- Fills the visible gap between two round arm housings that turn against each other, and holds the seal there.
- Both housings are 106 mm across, with flat faces 7.0 mm apart. The ring stays with the first.
- A drive flange of 99 mm stands 3 mm out of the first housing's face, on the same axis.
- The seal is an axial lip seal: 99.5 mm bore, 102.5 mm outside, 2.7 mm high when free. Its lip runs on the second housing's face and should be bent by 0.2 mm.
- The second housing must never touch the ring.
- No load but the lip's 3 N. Hands and disinfectant reach the outside.
- 200 a year.

With so little load, the ring's work is to fill the gap neatly and place the seal. It is turned from 6061 tube, parted off, painted and bonded to the first housing.

The 106 mm outside is flush with both housings. A 99.1 mm bore slips over the drive flange, which centres the ring while the adhesive sets. That leaves 0.05 mm a side, which a coat of paint would fill, so the bore is masked for painting, as are the rebate and the face that is bonded. At 6.5 mm wide it leaves 0.5 mm to the turning face, enough to stay clear and too little for a fingertip.

The seal lies in a rebate of 102.5 mm. The depth follows from its height: 2.7 mm free, less the 0.5 mm gap and 0.2 mm of bend, gives 2.0 mm. Outside the rebate a wall of 1.75 mm remains, which shields the lip from hands and cloths. Behind it 4.5 mm of full section keep the thin ring round during turning.

CAD program (build123d, mm):

```python
"""Lobe ring 106. Closes the gap between the two lobes of a pitch joint; the face seal lies in its rebate."""

import math
from dataclasses import dataclass
from build123d import *

SENSOR_T = 10
SENSOR_NECK = 7
SENSOR_SPIGOT = 2
SPOKES = 4
FRONT_T = 11
FRONT_SPIGOT = 2
SHIM_T = 0.2
DRAW_GAP = 0.2
HUB_SPIGOT = 1.5
HUB_STOP = 1.5
RETAINER_T = 1.5
RETAINER_LAP = 0.9
WINDING_GAP = 0.5
NOSE_L = 1.5
JOINT_PIN, SMALL_PIN = (4, 12), (3, 10)  # dowels
BRAKE_T = 12
RING_T = 3
CHIP_H = 0.7
ENCODER_GAP = 0.5
BOARD_T = 1.6
STUD_LS = (8, 6)


@dataclass(frozen=True)
class Drive:
    size: int  # of the strain wave gear
    screws: int  # in each bolt ring but the housing flange's
    spline: tuple  # circular spline: diameter, width, bolt circle, screw, pilot
    cup: tuple  # flexspline: pitch diameter, length, boss diameter, boss thickness, bolt circle, screw
    roller: tuple  # crossed roller bearing: bore, diameter, width, z
    seal: tuple  # output seal: bore, diameter
    housing: tuple  # diameter, flange diameter, flange's bolt circle, number of its screws
    sensor: tuple  # rim's bore, rim's diameter, spoke width, hub's bolt circle, rim's screw, hub's screw
    stator: tuple  # diameter, bore, stack, end winding, rotor's bore
    motor: tuple  # housing diameter, tie circle, tie length, brake's bolt circle, radius of the lead's hole
    front: tuple  # input bearings: bore, diameter, width
    rear: tuple
    wave: tuple  # wave washer behind the rear bearing: bore, sheet, working height
    shaft: tuple  # input shaft: bore, nose, bolt circle
    tube: tuple  # output shaft: diameter, bore
    gauge: tuple  # radius and angle of the mouth of the gauge ring's socket, between two of the hub's screws
    pin: tuple = SMALL_PIN  # dowels between output hub and torque sensor

    @property
    def nut_z(self):
        return self.roller[3] + self.roller[2]

    @property
    def face_z(self):  # the torque sensor's face, on which the next link sits
        return self.nut_z + SENSOR_NECK + SENSOR_T

    @property
    def hub_z(self):  # ends of the output hub
        return self.cup[1] + SHIM_T, self.nut_z - SENSOR_SPIGOT - DRAW_GAP

    @property
    def pilot_d(self):  # of the flexspline on the hub
        return self.tube[0] + 2 * HUB_SPIGOT

    @property
    def spoke_angle(self):  # no spoke lies in line with a radial screw
        return 180 / math.lcm(self.screws, SPOKES)

    @property
    def rim_pcd(self):
        return (self.sensor[0] + self.sensor[1]) / 2

    @property
    def front_z(self):  # the front flange's face toward the motor housing
        return -self.spline[1] - FRONT_T

    @property
    def retainer_z(self):
        return self.front_z - FRONT_SPIGOT - RETAINER_T

    @property
    def retainer_d(self):  # the motor housing's mouth
        return self.stator[0] + 2 * RETAINER_LAP

    @property
    def stack_z(self):  # the stator stack's rear face
        return self.retainer_z - WINDING_GAP - self.stator[3] - self.stator[2]

    @property
    def wall_z(self):  # inside of the motor housing's rear wall
        return self.stack_z - self.stator[3] - WINDING_GAP

    @property
    def rear_z(self):
        return self.wall_z - self.rear[2] - 1

    @property
    def tail_z(self):  # end of the input shaft
        return self.rear_z - BRAKE_T - 0.5 - RING_T

    @property
    def reader_z(self):
        return self.rear_z - BRAKE_T - STUD_LS[0]

    @property
    def board_z(self):  # the board's face toward the motor
        return self.reader_z - BOARD_T - STUD_LS[1]

    @property
    def ring_z(self):  # the encoder rings' faces
        return self.reader_z + CHIP_H + ENCODER_GAP

    @property
    def tube_z(self):  # ends of the output shaft
        return self.ring_z - NOSE_L, self.hub_z[1] - HUB_STOP


SIZE_25 = Drive(25, 8, spline=(85, 10, 75, 4, 67), cup=(63.5, 21.8, 40, 5, 30, 4), roller=(50, 80, 13, 25), seal=(56, 68), housing=(86.4, 99, 92.5, 16),
                sensor=(72, 90, 8, 41, 4, 5), stator=(70, 51, 18, 5, 40), motor=(85, 78, 40, 54, 28), front=(40, 52, 7), rear=(25, 37, 7),
                wave=(30.6, 0.4, 1.6), shaft=(20, 24, 32), tube=(18, 15), gauge=(22, 247.5), pin=JOINT_PIN)
SHOULDER_ROWS = (
    (53, -10, -53, -10, 53, 50, 2), (53, -7, -53, 6, 53, 50, 2), (53, -4, -53, 30, 53, 50, 2), (53, -2, -50, 60, 53, 50, 2),
    (54, 0, -40, 85, 51, 51, 2.1), (55, 2, -22, 99, 49, 53, 2.3), (57, 3, 4, 99, 46, 54, 2.4), (60, 3, 31, 95, 41, 53, 2.3),
    (65, 1, 57, 87, 37, 51, 2.1), (75, -7, 80, 75, 33, 50, 2), (87, -22, 98, 64, 35, 50, 2), (101, -41, 112, 57, 45, 50, 2),
    (118, -52, 125, 53, 52, 50, 2), (138, -53, 138, 53, 53, 50, 2), (152, -53, 152, 53, 53, 50, 2), (165, -53, 165, 53, 53, 50, 2),
)
MOUTH = 3
JOINT_GAP = 1
OVERLAP = 12
LOBE_RING_W, LOBE_GAP = 6.5, 0.5
CATCH_T, SENSOR_CATCH_T = 4, 2  # the window's edge; over a torque sensor it is thinner, so that the clips end 2.25 above the gauge ring
FACE_SEAL, LIP_PRESS = (3, 2.7), 0.2  # lips that wipe across the joints' gaps: twice the width, height; how far they bend


@dataclass(frozen=True)
class Link:
    rows: tuple
    pitch: Drive  # the drive in, or at, its lobe
    roll: Drive  # the drive in, or at, its barrel
    holds_pitch: bool  # it holds the pitch drive and sits on the roll drive, or else the other way round
    cover_y: float  # the cover's seam
    window: float  # diameter of the opening under the cover
    port: tuple  # centres of the cable port beside it
    ring_w: float = 0  # band or red ring at the barrel's end
    seat: float = 0  # depth of the roll drive's seat, where it isn't at the torque sensor's overlap

    @property
    def face_y(self):
        return self.rows[0][1]

    @property
    def length(self):
        return self.rows[-1][0]

    @property
    def radius(self):
        return self.rows[-1][4]

    @property
    def lobe(self):
        return self.rows[0][4]

    @property
    def catch_y(self):  # behind the window's edge
        return self.cover_y - (CATCH_T if self.holds_pitch else SENSOR_CATCH_T)

    @property
    def seat_y(self):  # the pitch drive's seat
        return self.face_y + MOUTH if self.holds_pitch else self.face_y - MOUTH - LOBE_RING_W - LOBE_GAP

    @property
    def seat_x(self):  # the roll drive's seat
        return self.length - (self.seat or self.roll.face_z - OVERLAP - JOINT_GAP)

    @property
    def pitch_seat(self):  # the frame of the pitch drive's housing, or of its output
        return Location(Plane((0, self.seat_y, 0), x_dir=(1, 0, 0), z_dir=(0, -1 if self.holds_pitch else 1, 0)))

    @property
    def roll_seat(self):  # the frame of the roll drive's torque sensor at its face, or of its housing
        return Location(Plane((self.length - OVERLAP if self.holds_pitch else self.seat_x, 0, 0), x_dir=(0, 1, 0), z_dir=(-1 if self.holds_pitch else 1, 0, 0)))


SHOULDER = Link(SHOULDER_ROWS, SIZE_25, SIZE_25, True, 62, 76, (58, 72), ring_w=25)  # links 1 and 3


def half_section(*points):
    """The section of a round piece through corners (diameter, z) or (diameter, z, chamfer), to revolve about z."""
    at, outline = [Vector(p[0] / 2, 0, p[1]) for p in points], []
    for k, p in enumerate(points):
        outline += [at[k] + (q - at[k]).normalized() * p[2] for q in (at[k - 1], at[(k + 1) % len(at)])] if len(p) > 2 else [at[k]]
    return Face(Wire.make_polygon(outline))


def face_seal_d(s):
    return s.housing[1] + 0.5


def face_seal_depth(gap):
    return FACE_SEAL[1] - gap - LIP_PRESS


link = SHOULDER

bore, d, rebate, floor = link.pitch.housing[1] + 0.1, 2 * link.lobe, face_seal_d(link.pitch) + FACE_SEAL[0], LOBE_RING_W - face_seal_depth(LOBE_GAP)
with BuildPart() as ring:
    revolve(half_section((bore, 0), (d, 0), (d, LOBE_RING_W), (rebate, LOBE_RING_W, 0.3), (rebate, floor), (bore, floor)), Axis.Z)

result = ring.part
```
